Oil returning to the tank of a hydraulic press brake comes through three 16 mm holes in the tank's steel top, the nearest two 47.6 mm apart, and it must enter the tank without stirring air into the oil. Below the underside of that top the oil's surface lies about 45 mm down and the tank's floor 248 mm down; design the piece that leads the oil down from one hole, for up to 19.6 l/min at next to no pressure, 600 a year.

Oil that falls onto the surface carries air down with it, and the pump would draw that in. The outlet therefore has to stay under the surface.

A plain piece of S235 tube, sawn square and welded under the tank's top, does this. It is 190 mm long, so it ends about 145 mm below the surface and still 58 mm above the floor, where the oil can flow out freely.

The tube is 22 mm outside with a 2 mm wall. Its 18 mm bore surrounds the 16 mm hole with 1 mm to spare, so a tube set slightly off centre doesn't cover the hole. At 19.6 l/min the oil moves at 327 cm³/s / 2.54 cm², about 1.3 m/s. Between the nearest two tubes 25.6 mm remain for the weld.

The part in build123d (millimetres):

```python
"""Return tube."""

import math
from build123d import *

RETURN_TUBE = (22, 2, 190)  # outside, wall, length


def rounded_path(points, radii, closed):
    """Straight lines through points, with an arc at each corner that has a radius."""
    ends, arcs = [], []
    for k, (p, r) in enumerate(zip(points, radii)):
        if not r:
            ends.append((p, p))
            arcs.append([])
            continue
        back, on = (points[k - 1] - p).normalized(), (points[(k + 1) % len(points)] - p).normalized()
        half = math.acos(back.dot(on)) / 2
        ends.append((p + back * (r / math.tan(half)), p + on * (r / math.tan(half))))
        arcs.append([Edge.make_three_point_arc(ends[k][0], p + (back + on).normalized() * (r / math.sin(half) - r), ends[k][1])])
    edges = []
    for k in range(len(points) - (not closed)):
        a, b = ends[k][1], ends[(k + 1) % len(points)][0]
        edges += arcs[k] + ([Edge.make_line(a, b)] if (b - a).length > 1e-6 else [])
    return Wire(edges)


def outline(spots):
    """A sketch from corners (u, v) or (u, v, radius)."""
    return Face(rounded_path([Vector(*s[:2]) for s in spots], [s[2] if len(s) > 2 else 0 for s in spots], True))


def turned(profile, mode=Mode.ADD):
    """Revolves an (r, z) outline about z."""
    revolve(Plane.XZ * outline(profile), Axis.Z, mode=mode)


def stepped(start, steps, mode=Mode.ADD, bore=0):
    """A shaft or bore along z from start; each step is (diameter, z of its end)."""
    profile, z = [(bore / 2, start)], start
    for d, end in steps:
        profile += [(d / 2, z), (d / 2, end)]
        z = end
    turned(profile + [(bore / 2, z)], mode)


def ring(bore, d, z, height, mode=Mode.ADD):
    stepped(z, [(d, z + height)], mode, bore)


bore = RETURN_TUBE[0] - 2 * RETURN_TUBE[1]
d = RETURN_TUBE[0]
z = -RETURN_TUBE[2]
height = RETURN_TUBE[2]

with BuildPart() as part:
    ring(bore, d, z, height)

result = part.part
```
